- Speeds up the water that leaves a small pump-jet, and shuts in the guide vanes ahead of it.
- Datum: shoulder of the pump's duct, on the shaft axis; distances run aft.
- Duct: relief 68.4 mm across from 0 to 2 mm, male thread M70 × 1 from 2 to 8 mm, bore 61.5, outside 73.5.
- Guide vanes: their rim, 61.5 to 64.1 mm across, ends at 8.3 mm and must be held there.
- Tail cone of the vanes: 27 mm across as far as 9 mm, 23 at 18 mm, running out to a point at 30 mm.
- Flow 11.5 l/s; at least 80 N of thrust wanted at a standstill.
- Room: 40 mm aft of the shoulder.
- Taken off in the field to clear the impeller, with a hook spanner for 68 to 75 mm that has a 6 mm pin. Tightened to 8 N m.
- Salt water and sand; hands touch the outlet.
- Make 300 a year.

Thrust sets the outlet. At 11.5 l/s, 80 N needs a jet of 7 m/s. I choose 43 mm, which gives 7.9 m/s and 91 N.

The part is round and must run true with the duct, so it is turned from thick 6061 tube and hard-anodised. The bore starts at the duct's 61.5 mm and narrows through a 16 mm radius, so the flow follows the wall. The outlet lies 32 mm aft of the shoulder, just behind the cone's point.

The front face seats on the duct's shoulder. An inner step at 8.3 mm shuts in the vanes' rim, and a relief lets the thread run out before it.

Behind the thread the outside drops to 69.2 mm, which suits the spanner. Four holes, 6.1 mm wide and 2.8 deep, take its pin. They have flat bottoms: only about 1 mm of wall is left, and a drill's point would break through. The outlet's inner edge is chamfered 0.3 mm for hands.

The model, in CadQuery:

```python
"""Nozzle. Screwed home on the duct's shoulder with anti-seize paste, to 8 N m; it carries no torque in use, and comes off with a hook spanner to clear or change the impeller. Here z runs forward along the shaft, and the duct's shoulder lies at z = -16."""

import cadquery as cq

EDGE_BREAK = 0.3  # chamfer on cut edges that a hand meets
DUCT_R = 36.75
RACE_R = 30.75
OUTLET_R = 21.5
OUTLET_Z = -48
DUCT_AFT = -24
DUCT_SHOULDER = -16
NOZZLE_THREAD = 70
SPANNER_HOLE, SPANNER_Z, SPANNER_ANGLES = (6.1, 2.8), -32.5, (0, 90, 180, 270)  # flat-bottomed, for the 6 mm pin of a hook spanner DIN 1810 B 68/75
VANE_PROUD = 0.3


def outline(corners):
    """A sketch from corners (u, v, radius), drawn anticlockwise."""
    points = [(u, v) for u, v, _ in corners]
    sketch = cq.Sketch().polygon(points + points[:1])
    for u, v, radius in corners:
        if radius:
            sketch = sketch.vertices(cq.selectors.NearestToPointSelector((u, v, 0))).fillet(radius).reset()
    return sketch


THREAD_R = NOZZLE_THREAD / 2
RELIEF = 2
NOZZLE_RELIEF_R = THREAD_R + 0.2
NOZZLE_FORE, NOZZLE_STOP = DUCT_SHOULDER, DUCT_AFT - VANE_PROUD
NOZZLE_OUT = [(OUTLET_R + 1.3, OUTLET_Z, 0), (34.6, -39.5, 14), (34.6, -28.5, 0), (DUCT_R, -27, 1), (DUCT_R, NOZZLE_FORE - 0.3, 0), (DUCT_R - 0.3, NOZZLE_FORE, 0)]
NOZZLE_IN = [(THREAD_R, NOZZLE_FORE, 0), (THREAD_R, NOZZLE_STOP, 0), (RACE_R, NOZZLE_STOP, 0), (RACE_R, -35, 16), (OUTLET_R, -44.5, 4),
             (OUTLET_R, OUTLET_Z + EDGE_BREAK, 0), (OUTLET_R + EDGE_BREAK, OUTLET_Z, 0)]

nozzle = cq.Workplane("XZ").placeSketch(outline(NOZZLE_OUT + NOZZLE_IN)).revolve(360, (0, 0, 0), (0, 1, 0))

# thread relief
nozzle = nozzle.cut(cq.Workplane("XY", origin=(0, 0, NOZZLE_STOP)).circle(NOZZLE_RELIEF_R).extrude(RELIEF))

# spanner holes
spanner_pin = (
    cq.Workplane("YZ", origin=(NOZZLE_OUT[1][0] - SPANNER_HOLE[1], 0, SPANNER_Z))
    .circle(SPANNER_HOLE[0] / 2)
    .extrude(2 * SPANNER_HOLE[1])
)
for angle in SPANNER_ANGLES:
    nozzle = nozzle.cut(spanner_pin.rotate((0, 0, 0), (0, 0, 1), angle))

result = nozzle
```
